This link joins an exoskeleton's right hip drive to its adjustable thigh; 100 a year. Distances are from the hip axis.

- Output bearing 60 × 76 × 8 mm, its outer ring clamped against this part by a 104 mm gear housing on the outer side.
- Housing threads: M4 on a 93 mm circle, at 22.5° and every 45° on, also at −45°, 0°, 45° and 90°. 0° points to the rear, 90° down the thigh.
- On the inner side a 44 mm wide neck turns, pointing up when standing. It needs hard stops at 105° of flexion and 25° of extension, with a 10 mm high buffer on a 3 mm pin acting 5° before each. The pins lie at 42 mm radius. Stop torque 135 N m. A guard leaves 105 mm across and 11 mm of depth.
- The lower link's channel is 32.2 mm wide. Its two M6 clamp screws sit 120 and 170 mm down at the shortest setting, 240 and 290 mm at the longest.
- Bending: 60 N m fore and aft, 46 N m sideways.

Bearing seat, stops and bar are one piece of 7075-T6, milled from plate, so no joint lies between them. The eye is 12 mm thick. A 2.5 mm lip with a 70 mm opening backs the bearing's outer ring and leaves the inner ring free.

Both stops are 10 mm high lugs on the inner face, inside the guard's 11 mm. Each has a pocket for its buffer and a jaw that the neck meets last. They would cover two of the regular screw places, so those screws move to 0° and 90°. The eight M4 holes are countersunk on the inner face, clear of the turning neck.

The bar is 32 mm wide, with 0.2 mm of play in the channel, and 10.5 mm thick. A 6.6 mm slot from 117 to 293 mm lets the clamp screws travel, and its ends are the limits. Beside the slot the bending gives 34 + 99 = 133 MPa. A 30 mm radius leads the bar into the eye, and ticks every 10 mm show the setting.

CAD program (build123d, mm):

```python
"""Right upper thigh link."""

import math
from typing import NamedTuple
from build123d import *

HIP_RANGE = (-20, 100)
KNEE_RANGE = (-5, 100)
THIGH_RANGE = (370, 490)
CLEAR = {2.5: 2.9, 3: 3.4, 4: 4.5, 5: 5.5, 6: 6.6, 8: 9}
SINK = {3: 6.8, 4: 9.1, 6: 13.6}  # countersinks for ISO 10642
PEG_SEAT = 2.97
DRUM_D, EYE_Z, EYE_TOP, EYE_LIP_D = 104, 1, 13, 70
ROLLER_D = 76
ROLLER_Z = 3.5
EYE_CIRCLE = 93
EYE_SCREWS = 8
EYE_MOVES = {"hip": {67.5: 90, 202.5: 180}, "knee": {67.5: 90}}  # screws of a left eye that stand aside for its stops
STOP_H = 10
STOP_R = 36
JAW_R = 48.5
STOP_NOOK = 3
STOP_TURN = 26
BUFFER_TURN = 15
BUFFER_STROKE = 5
BUFFER_PIN = (42, 40)
HEAD_D = 68
SOCKET_W = 44
BAR_W = 32
BLEND_R = 30
STEP_R = 10
TICK_STEP, TICK_L, TICK_W, TICK_DEPTH, TICK_ASIDE = 10, 5, 1, 0.2, 8  # scales, read at the channel's end
UPPER_LENGTH = 306
UPPER_STEP = 74
UPPER_BACK = 2.5
LOWER_LENGTH = 311
THIGH_CLAMPS = (200, 250)


def polar(r, angle):
    return r * math.cos(math.radians(angle)), r * math.sin(math.radians(angle))


def at(frame, *point):
    return tuple((frame * Pos(*point)).position)


def at_height(points, z):
    return [(x, y, z) for x, y in points]


def eye_holes(joint, side):
    angles = [360 * (k + 0.5) / EYE_SCREWS for k in range(EYE_SCREWS)]
    return [(side * x, y) for x, y in (polar(EYE_CIRCLE / 2, EYE_MOVES[joint].get(a, a)) for a in angles)]


FLIP = Rot(180, 0, 0)


def chamfered(section):
    """The corners (diameter, z) of a turned section; a third number chamfers that corner."""
    corners, out = [Vector(c[0] / 2, c[1]) for c in section], []
    for k, corner in enumerate(corners):
        if len(section[k]) == 2:
            out.append(corner)
        else:
            out += [corner + (corners[n % len(corners)] - corner).normalized() * section[k][2] for n in (k - 1, k + 1)]
    return [(2 * p.X, p.Y) for p in out]


def half_section(section):
    with BuildSketch(Plane.XZ) as sketch:
        with BuildLine():
            Polyline(*[(d / 2, z) for d, z in chamfered(section)], close=True)
        make_face()
    return sketch.sketch


def outline(corners, holes=()):
    """A flat shape through corners (x, y) or (x, y, radius), less round holes (x, y, d)."""
    with BuildSketch() as sketch:
        with BuildLine():
            Polyline(*[c[:2] for c in corners], close=True)
        make_face()
        for x, y, r in (c for c in corners if len(c) == 3):
            fillet(sketch.vertices().sort_by_distance((x, y, 0))[0], r)
        for x, y, d in holes:
            with Locations((x, y)):
                Circle(d / 2, mode=Mode.SUBTRACT)
    return sketch.sketch


def rectangle(x0, x1, y0, y1, r=0, holes=()):
    return outline([(x, y, r) if r else (x, y) for x, y in ((x0, y0), (x1, y0), (x1, y1), (x0, y1))], holes)


def level(sketch, z):
    return Pos(0, 0, z) * sketch


def clamp_slot(first, last, turn=90):
    """The slot for M6 clamp screws that stop at first and last along the bar."""
    with BuildSketch() as sketch:
        with Locations(polar((first + last) / 2, turn)):
            SlotOverall(last - first + 6.04, CLEAR[6], rotation=turn)
    return sketch.sketch


class Scale(NamedTuple):
    """Ticks beside a bar's slot, from first to last along it."""
    first: float
    last: float
    turn: float = 90

    def places(self):
        return [at(Rot(0, 0, self.turn), self.first + k * TICK_STEP, TICK_ASIDE)[:2] for k in range(round((self.last - self.first) / TICK_STEP) + 1)]

    def ticks(self, face):
        """Their floor, under the face at that height."""
        with BuildSketch(Plane.XY.offset(face - math.copysign(TICK_DEPTH, face))) as sketch:
            with Locations(*self.places()):
                SlotOverall(TICK_L, TICK_W, rotation=self.turn + 90)
        return sketch.sketch


def relief(first, last, face, way=-1):
    """From the side: what comes off a bar's underside (-1) or top (1), as far as that face. It runs out in a radius."""
    with BuildSketch(Plane.YZ) as sketch:
        with Locations(((first + last) / 2, face + way * STEP_R)):
            SlotCenterToCenter(abs(last - first), 2 * STEP_R)
    return sketch.sketch


def stop_frames(joint, side):
    """The two stops of a link's eye, extension first: x runs along the neck of the head as it meets the jaw, and the stop lies toward +y."""
    low, high = (HIP_RANGE[0] - BUFFER_STROKE, HIP_RANGE[1]) if joint == "hip" else KNEE_RANGE
    return [Pos(0, 0, EYE_Z - STOP_H / 2) * Rot(0, 0, side * angle - 90) * (FLIP if side * way < 0 else Location()) for angle, way in ((low, -1), (high + BUFFER_STROKE, 1))]


def swept(inner, outer, first, last):
    """The part of a ring that the neck's flank passes as it turns from the angle first to last."""
    beside = rectangle(0, DRUM_D, SOCKET_W / 2 + 0.02, DRUM_D)
    with BuildSketch() as sketch:
        Circle(outer)
        Circle(inner, mode=Mode.SUBTRACT)
        add(beside, rotation=first, mode=Mode.INTERSECT)
        add(beside, rotation=last, mode=Mode.SUBTRACT)
    return sketch.sketch


BUFFER_CORNER = (*polar(JAW_R, BUFFER_TURN + math.degrees(math.asin(SOCKET_W / 2 / JAW_R))), 0)


def stop_lug():
    with BuildSketch() as sketch:
        add(swept(STOP_R, DRUM_D / 2, 0, STOP_TURN))
        add(swept(HEAD_D / 2, JAW_R, -BUFFER_STROKE, BUFFER_TURN), mode=Mode.SUBTRACT)
        fillet(sketch.vertices().sort_by_distance(BUFFER_CORNER)[0], STOP_NOOK)
    return sketch.sketch


def stop_lugs(joint, side):
    return [frame * stop_lug() for frame in stop_frames(joint, side)]


def buffer_pins(joint, side):
    return [at(frame, *polar(*BUFFER_PIN))[:2] for frame in stop_frames(joint, side)]


def link_outline(width, length, corner):
    with BuildSketch() as sketch:
        Circle(DRUM_D / 2)
        add(outline([(-width / 2, 0), (width / 2, 0), (width / 2, length, corner), (-width / 2, length, corner)]))
        fillet([v for v in sketch.vertices() if abs(math.hypot(v.X, v.Y) - DRUM_D / 2) < 0.01 and v.Y > 1], BLEND_R)
    return sketch.sketch


def link_with_eye(shape, joint, side):
    with BuildPart() as piece:
        extrude(level(shape, EYE_Z), EYE_TOP - EYE_Z, dir=(0, 0, 1))
        revolve(half_section([(0, EYE_Z), (EYE_LIP_D, EYE_Z), (EYE_LIP_D, ROLLER_Z), (ROLLER_D, ROLLER_Z), (ROLLER_D, EYE_TOP - 0.4), (ROLLER_D + 0.8, EYE_TOP), (0, EYE_TOP)]),
                Axis.Z, mode=Mode.SUBTRACT)  # bearing seat
        with Locations(*at_height(eye_holes(joint, 1), EYE_Z)), Locations(FLIP):
            CounterSinkHole(CLEAR[4] / 2, SINK[4] / 2, counter_sink_angle=90)
        for lug in stop_lugs(joint, 1):
            extrude(lug, STOP_H / 2, both=True)
        with Locations(*buffer_pins(joint, 1)):
            Hole(PEG_SEAT / 2)
        if side < 0:
            mirror(about=Plane.YZ, mode=Mode.REPLACE)
    return piece.part


def upper_outline():
    return link_outline(BAR_W, UPPER_LENGTH, 8)


def upper_slot():
    return clamp_slot(THIGH_RANGE[0] - THIGH_CLAMPS[1], THIGH_RANGE[1] - THIGH_CLAMPS[0])


THIGH_SCALE = Scale(*[v - LOWER_LENGTH for v in THIGH_RANGE])
side = -1

with BuildPart() as piece:
    add(link_with_eye(upper_outline(), "hip", side))
    extrude(THIGH_SCALE.ticks(EYE_TOP), 1, dir=(0, 0, 1), mode=Mode.SUBTRACT)
    extrude(upper_slot(), EYE_TOP, mode=Mode.SUBTRACT)
    extrude(relief(UPPER_STEP, UPPER_LENGTH, UPPER_BACK), BAR_W, both=True, mode=Mode.SUBTRACT)

result = piece.part
```
